A track motor sticks out in front of a robot's carriage, where blanks and boots can hit it. Design its cover. Datum: the carriage's middle (x along the track, y to the rear) and the floor, in mm.

- Motor: 130 square, axis at x = -128, z = 186, ending at y = -656. Its last 35 is the encoder's plastic cap, 91 round on the same axis. Its two leads arrive from above, near y = -650.
- Fixing: a ledge on the carriage at z = 261, from y = -400 to -378, with M5 threads at x = -240, -95, 50 and 195, y = -390.
- The cover also carries the arm that holds the drag chain's moving end. That arm is screwed to the left side with M6 at y = -542 and -638, z = 202 and 226, and pulls with about 100 N.
- Fixed cable guides pass below, up to z = 116.
- Room: x within ±265, y no further out than -695, top below z = 275.
- 300 a year.

One sheet does both jobs: it guards the motor, its end too, and holds the chain's arm. It is 4 mm S235, laser-cut, with the front and both sides folded down 145 from the top. The folds stiffen the side that takes the chain's pull. The M6 holes there are plain and take nuts, as 4 mm gives a thread few turns.

The hood is 478 long. Its front stands at y = -675, which leaves 15 between the sheet and the motor's end, and 10 above the motor. The encoder's lead, 7 thick, bows out to y = -668 on its way past the cap; a front at y = -670 would have its inside at -666, 2 short. The hem ends at z = 120, 4 above the cable guides. The side folds stop at y = -405, just short of the carriage.

A window 110 wide is cut on the motor's axis. It rises from z = 235 through the top edge and runs 39 back into the top, so that the leads drop in from above. The sill is 3.5 above the encoder cap, which ends 19 behind the hood's front. A sill at z = 140 would show more of the motor's end, but would bare the whole cap, where a boot's toe or a blank's corner can hit it. From above, the window still bares the cap's last 20, 33.5 below the hood's top, to the corner of a dropped blank. Air enters at the open hem and leaves by the window. There is also a 16 hole in the top. The coat is powder.

The part in build123d (millimetres):

```python
"""Hood."""

import math
from collections import namedtuple
from functools import cache
from build123d import *

FOOT_Z = 275  # top of the carriage
PITCH = {3: 0.5, 4: 0.7, 5: 0.8, 6: 1, 8: 1.25, 10: 1.5, 12: 1.75, 16: 2, 20: 2.5}
TAP_DRILL = {3: 2.5, 4: 3.3, 5: 4.2, 6: 5, 8: 6.8, 10: 8.5, 12: 10.2, 16: 14, 20: 17.5}
CLEAR = {3: 3.4, 4: 4.5, 5: 5.5, 6: 6.6, 8: 9, 10: 11, 12: 13.5, 16: 17.5, 20: 22}
SUNK_HEAD = 13.44  # ISO 10642 M6
Holes = namedtuple("Holes", "face spots d depth kind sink over fine", defaults=("plain", None, 0, None))
# A pattern of holes under a face whose z points out of the metal. kind: plain, blind, countersunk, reamed, tapped or tapped through; sink: a counterbore (d, depth); over: metal above the face; fine: a fine thread's pitch.


def corners(x, y, at=(0, 0)):
    return tuple((at[0] + i * x, at[1] + j * y) for i, j in ((1, 1), (-1, 1), (-1, -1), (1, -1)))


def row(first, step, count, y=0):
    return tuple((first + k * step, y) for k in range(count))


UP = Rot(0, 0, 0)
RIGHT = Rot(90, 0, 0)
TRAY_Y = -590
CARRIAGE_W = 800
REBATE_W = 22
REBATE_D = 14
DRIVE_X = -128
SHEET_T, SHEET_R = 4, 4
HOOD_FROM, HOOD_TO, HOOD_FRONT, HOOD_HEM, HOOD_SIDE_TO = -262, 216, -675, 120, -405
HOOD_TOP, HOOD_BACK = FOOT_Z - REBATE_D + SHEET_T, REBATE_W - CARRIAGE_W / 2 - 1
WINDOW_W, WINDOW_SILL, WINDOW_BACK, WINDOW_R = 110, 235, -636, 20  # the sill stands above the encoder's cap
LINK_H = 56
CHAIN_END_Z = 284
CHAIN_ARM_TOP = CHAIN_END_Z - LINK_H / 2
HOOD_SPOTS = row(-240, 145, 4, REBATE_W / 2 - CARRIAGE_W / 2 - 1)
HOOD_HOLES = Holes(Pos(0, 0, HOOD_TOP), HOOD_SPOTS, CLEAR[5], SHEET_T)
HOOD_TOP_HOLE = Holes(Pos(0, 0, HOOD_TOP), ((14, -560),), 16, SHEET_T)
CHAIN_ARM_SPOTS = corners(48, 12, (-TRAY_Y, CHAIN_ARM_TOP - 42))
HOOD_ARM_HOLES = Holes(Pos(HOOD_FROM, 0, 0) * Rot(0, 0, -90) * RIGHT, CHAIN_ARM_SPOTS, CLEAR[6], SHEET_T)
FROM_BASE = (Align.CENTER, Align.CENTER, Align.MIN)
CUT = Mode.SUBTRACT


def rod(d, z0, z1, frame=UP, mode=Mode.ADD, spots=((0, 0),)):
    """A cylinder along the frame's z."""
    with Locations(*[frame * Pos(x, y, min(z0, z1)) for x, y in spots]):
        Cylinder(d / 2, abs(z1 - z0), align=FROM_BASE, mode=mode)


def cone(d0, z0, d1, z1, frame=UP, mode=Mode.ADD, spots=((0, 0),)):
    (z0, d0), (z1, d1) = sorted(((z0, d0), (z1, d1)))
    with Locations(*[frame * Pos(x, y, z0) for x, y in spots]):
        Cone(d0 / 2, d1 / 2, z1 - z0, align=FROM_BASE, mode=mode)


def block(x, y, z, frame=UP, mode=Mode.ADD):
    """A box between (from, to) on each axis; a single size is centred."""
    x, y, z = (sorted(v) if isinstance(v, tuple) else (-v / 2, v / 2) for v in (x, y, z))
    with Locations(frame * Pos(x[0], y[0], z[0])):
        Box(x[1] - x[0], y[1] - y[0], z[1] - z[0], align=(Align.MIN,) * 3, mode=mode)


def slab(w, h, r, z0, z1, frame=UP, mode=Mode.ADD, draft=0):
    """A rounded rectangle from z0 to z1, narrowing that way by the draft."""
    inset = abs(z1 - z0) * math.tan(math.radians(draft))
    with BuildSketch(Plane(frame * Pos(0, 0, z0))) as first:
        RectangleRounded(w, h, r)
    if not draft:
        return extrude(first.sketch, amount=z1 - z0, mode=mode)
    with BuildSketch(Plane(frame * Pos(0, 0, z1))) as last:
        RectangleRounded(w - 2 * inset, h - 2 * inset, r - inset)
    return loft([first.sketch, last.sketch], ruled=True, mode=mode)


def drill_depth(holes):
    """A blind thread is drilled three pitches deeper."""
    return holes.depth + (3 * PITCH[holes.d] if holes.kind == "tapped" else 0)


def drilled(*patterns):
    for holes in patterns:
        rod(holes.d, holes.over, -holes.depth, holes.face, CUT, holes.spots)
        if holes.kind == "tapped":
            rod(TAP_DRILL[holes.d], -holes.depth, -drill_depth(holes), holes.face, CUT, holes.spots)
        if holes.kind == "blind":
            cone(holes.d, -holes.depth, 0, -holes.depth - 0.3 * holes.d, holes.face, CUT, holes.spots)
        if holes.kind == "countersunk":
            cone(SUNK_HEAD + 2 * holes.over, holes.over, holes.d, (holes.d - SUNK_HEAD) / 2, holes.face, CUT, holes.spots)
        if holes.sink:
            rod(holes.sink[0], holes.over, -holes.sink[1], holes.face, CUT, holes.spots)


def fold(edge, width, leg):
    """A square bend and its leg: the edge's x runs along the bend's outer corner, the sheet lies toward +y under z = 0, and the leg hangs down."""
    outer = SHEET_R + SHEET_T
    with BuildSketch(Plane(edge * Pos(width[0], 0, 0) * Rot(0, 0, 90) * RIGHT)) as side:
        with BuildLine():
            RadiusArc((outer, 0), (0, -outer), -outer)
            Polyline((0, -outer), (0, -leg), (SHEET_T, -leg), (SHEET_T, -outer))
            RadiusArc((SHEET_T, -outer), (outer, -SHEET_T), SHEET_R)
            Line((outer, -SHEET_T), (outer, 0))
        make_face()
    extrude(side.sketch, amount=width[1] - width[0], dir=Plane(edge).x_dir)


@cache
def make_hood():
    with BuildPart() as hood:
        bend, leg = SHEET_R + SHEET_T, HOOD_TOP - HOOD_HEM
        block((HOOD_FROM + bend, HOOD_TO - bend), (HOOD_FRONT + bend, HOOD_BACK), (HOOD_TOP - SHEET_T, HOOD_TOP))
        fold(Pos(0, HOOD_FRONT, HOOD_TOP), (HOOD_FROM + bend + 1, HOOD_TO - bend - 1), leg)
        fold(Pos(HOOD_TO, 0, HOOD_TOP) * Rot(0, 0, 90), (HOOD_FRONT + bend + 1, HOOD_SIDE_TO), leg)
        fold(Pos(HOOD_FROM, 0, HOOD_TOP) * Rot(0, 0, -90), (-HOOD_SIDE_TO, -HOOD_FRONT - bend - 1), leg)
        slab(WINDOW_W, 2 * (HOOD_TOP - WINDOW_SILL), WINDOW_R, -WINDOW_BACK, -HOOD_FRONT + 1, Pos(DRIVE_X, 0, HOOD_TOP) * RIGHT, CUT)
        drilled(HOOD_HOLES, HOOD_TOP_HOLE, HOOD_ARM_HOLES)
    return hood.part


result = make_hood()
```
